The stack of contact decks in a 1,100 V solar switch is open at its inner end; this part closes the last arc chamber, clamps the stack and steadies the end of the rotor. Heights count from the last deck's upper face, which is 50 x 54 mm with 4 mm corners and has its centre 2 mm in front of the switch axis: the rotor's 14.5 mm round hub rises 0.85 mm, its 10 mm square insulating rod rises 1.7 mm, and two 6 mm ties, 29.5 mm to either side of the axis, end flush and are bored for 2.9 mm screws. A circuit board's edge lies 8.3 mm above that face, the plastic must resist flame, and 100,000 a year are needed.

What closes the chamber also has to be a bearing, and the rod's end stands 1.7 mm up into it. A plain 2 mm plate would need a hole right through, and the chamber would be open toward the circuit board. I keep the plate at 2 mm and add a boss 18.9 mm across that brings the middle to 4 mm. In it is a blind bore, 14.8 mm wide and 2 mm deep. The hub turns there with 0.3 mm of play, the rod has 0.3 mm at its end, and 2 mm of plastic stays over both.

The outline follows the deck, with an 11 mm wide ear at each side. Each ear has a 3.3 mm hole for the screw into the tie. Boss and screw heads stay well under the board's edge.

To clamp the stack, the plate must land on the deck and not on the ties. These end flush, so they would stop a flat ear just as the plate meets the deck: the squeeze would be nil, and a tie 0.1 mm too long would leave a gap of 0.1 mm over the arc chamber. Each ear therefore has a recess in its underside, 6.6 mm across and 0.5 mm deep, that clears the tie's end. The screws pull the plate onto the deck, even where a tie stands 0.4 mm proud. Under each screw's head 1.5 mm of plastic stays, and the ear's rim rests on the deck's own ear round the tie.

Glass-filled PA6 in a V0 grade insulates, resists flame and stays stiff under the two screws. Everything draws straight out of a two-part mould.

The model, in OpenSCAD:

```openscad
// End plate.

$fn = 96;

DRAFT = 0.5;
CLEAR = 3.3;
BOX_WALL = 2.2;
BOX_FLOOR = 2;
PLAY = 0.3;
TIES = [[-29.5, 0], [29.5, 0]];
TIE_EAR_D = 11;
TIE_D = 6;
TIE_GAP = 0.5;  // between a tie's end and the ear
HUB_D = 14.5;
DECK = [50, 54, 4];  // width, length, corner radius
DECK_Y = 2;

eps = 0.01;

module outline() {
    translate([0, DECK_Y])
        offset(r = DECK[2])
            square([DECK[0] - 2 * DECK[2], DECK[1] - 2 * DECK[2]], center = true);
    hull()
        for (p = TIES)
            translate(p) circle(d = TIE_EAR_D);
}

module hub() {
    r = HUB_D / 2 + BOX_WALL;
    h = 2 * BOX_FLOOR;
    cylinder(h = h, r1 = r, r2 = r - h * tan(DRAFT));
}

module plate() {
    difference() {
        union() {
            linear_extrude(BOX_FLOOR) outline();
            hub();
        }
        // blind pocket, closed by the top of the hub
        translate([0, 0, -eps])
            cylinder(h = BOX_FLOOR + eps, d = HUB_D + PLAY);
        for (p = TIES)
            translate([p[0], p[1], -eps]) {
                cylinder(h = BOX_FLOOR + 2 * eps, d = CLEAR);
                // recess over the tie, so that the plate lands on the deck
                cylinder(h = TIE_GAP + eps, d = TIE_D + 2 * PLAY);
            }
    }
}

plate();
```
